- Driving gear of the small gear pump that feeds a vacuum pump's bushes and a hydraulic piston: about 2 l/min at 1.6 bar.
- Shaft: 17.95 across, 1,720 rpm. A loose 4 mm pin stands in a radial hole at the middle of the gear's width; its top lies 11.5 from the axis. The gear comes on endwise after the pin and must keep it in its hole.
- Driven gear: module 1, 20 teeth, 20° pressure angle, 26 from the shaft's axis.
- Pocket: cast iron, 34.1 across and 6 deep, closed by a flat aluminium face.
- Medium: mineral oil drawn through gauze, from 5 °C at a cold start to about 90 °C.
- Yearly number: 2,400.

A centre distance of 26 and a mate of 20 teeth at module 1 call for 32 teeth here. The tips then measure 34 and clear the pocket by 0.05 all round. At 5.95 wide the gear moves about 2π × 32 × 5.95 = 1,196 mm³ a turn, or 2.06 l/min.

The teeth are 0.1 thinner than half the pitch, so the pair doesn't bind at its fixed distance.

Pumping takes little: 0.16 MPa × 1,196 / 2π = 30 N·mm, about 3 N at the pin. Cold oil drags harder. At 5 °C an ISO VG 100 oil has about 1 Pa·s, and with 0.025 free on each side the gear's faces take π × 10⁻⁶ × 180 × (16⁴ − 9⁴) / 0.025 = 1,334 N·mm at the start; the driven gear adds some 560. That makes about 185 N at the pin, or 15 MPa of shear across it. A plain slot 4.05 wide is still enough. It is open at both ends, so the gear slides over the pin, and its floor at 11.7 keeps the pin from coming out. A tooth stands over the slot, where the rim is thinnest, with 3 mm of metal between slot and root circle.

The gear is hobbed from 42CrMo4 and nitrided against wear. A pressing tool for sintered gears would not pay at 2,400 a year.

The part in CadQuery (millimetres):

```python
"""Oil gear."""

from math import acos, cos, degrees, pi, radians, sin, tan
import cadquery as cq

PLAY = 0.05


def polar(r, angle):
    """A point (x, y) at an angle from +y, counterclockwise seen from +z."""
    return -r * sin(radians(angle)), r * cos(radians(angle))


SHAFT_D = 18
GEAR_M = 1
GEAR_TEETH = 32
GEAR_T = 6
BACKLASH = 0.1
DRIVE_PIN = 4

GEAR_KEYWAY = 2.7


def gear(teeth):
    """Involute teeth of 20 degrees, one of them on +x."""
    pitch, base = GEAR_M * teeth / 2, GEAR_M * teeth / 2 * cos(radians(20))
    involute = lambda r: tan(acos(min(base / r, 1))) - acos(min(base / r, 1))
    half = lambda r: degrees((pi * GEAR_M / 2 - BACKLASH) / (2 * pitch) + involute(pitch) - involute(r))
    radii = [pitch + GEAR_M * f for f in (-1.25, -0.6, 0, 0.5, 1)]
    root, tip = radii[0], radii[-1]

    profile = cq.Workplane("XY").moveTo(*polar(root, -90 - half(root)))
    for a in (360 * k / teeth - 90 for k in range(teeth)):
        rising = [polar(r, a - half(r)) for r in radii]
        falling = [polar(r, a + half(r)) for r in radii[::-1]]
        profile = (
            profile.spline(rising[1:], includeCurrent=True)
            .threePointArc(polar(tip, a), falling[0])
            .spline(falling[1:], includeCurrent=True)
            .threePointArc(polar(root, a + 180 / teeth), polar(root, a + 360 / teeth - half(root)))
        )
    return profile.close().extrude(GEAR_T - PLAY)


bore = cq.Workplane("XY").circle(SHAFT_D / 2).extrude(GEAR_T)
keyway = (
    cq.Workplane("XY")
    .center(SHAFT_D / 2, 0)
    .rect(2 * GEAR_KEYWAY, DRIVE_PIN + PLAY)
    .extrude(GEAR_T)
)

result = gear(GEAR_TEETH).cut(bore).cut(keyway)
```
